Three of these hold a resolver stator in its recess after it has been turned to its zero. 15,000 a year.

All radii are from the resolver's axis:
- The resolver's flange ends at radius 26.2. Its body, radius 24.7, rises beyond the flange and must not be touched.
- The surrounding casting has a ledge from radius 33.2 to 35, level with the flange's top. Between flange and ledge the casting is 0.3 mm lower.
- An M3 thread at radius 30. The screw is 8 mm long and needs at least 5 mm in the casting.
- Press on the flange with 200 N, so that vibration or a tug on the leads cannot turn it.
- Dry, closed chamber, up to about 90 °C. Fitters work with one hand, so a piece that cannot go in the wrong way round is wanted.

Because flange and ledge are level, a flat disc is enough: it rests on both and the screw pulls it down between them. That makes it a simple stamping in mild steel, tumbled and zinc plated.

It is 10 mm across with a 3.4 mm hole in the middle. Centred at radius 30, it reaches from 25 to 35. That puts up to 1.2 mm on the flange and up to 1.8 mm on the ledge, and leaves 0.3 mm to the resolver's body, of which the screw's play in the hole can take 0.2 mm. With the hole central and both faces alike, it cannot go in the wrong way round.

It is round because it can turn with the screw. The corners of a 10 x 9 mm strap, even rounded to 1.5 mm, would reach 6.1 mm from the hole's centre, to radius 23.9, so after about 9° one would touch the resolver's body and might push it off its zero. The disc stays at radius 25 however it turns, and is 6.6 mm wide across the hole instead of 5.6.

The thickness is 2.5 mm. The weakest section is across the hole, 6.6 mm wide. With 200 N at up to 5 mm from the screw, the stress is 200 × 5/(6.6 × 2.5²/6) = 145 MPa, below the 235 MPa yield. The screw should therefore be tightened lightly, to 0.3 Nm, with threadlocker against vibration. It then pulls with about 0.3/(0.2 × 0.003) = 500 N, half of it on the flange: 250 N, and 182 MPa in the clamp. The usual 1 Nm would bend it. It still has 5.2 mm in the casting.

The model, in OpenSCAD:

```openscad
// Resolver clamp.

$fn = 96;

M3_CLEAR = 3.4;
CLAMP_D = 10;  // round, so that it clears the resolver's body however it turns with its screw
CLAMP_T = 2.5;
eps = 0.01;

module clamp() {
    difference() {
        cylinder(d = CLAMP_D, h = CLAMP_T);
        translate([0, 0, -eps])
            cylinder(d = M3_CLEAR, h = CLAMP_T + 2 * eps);
    }
}

clamp();
```
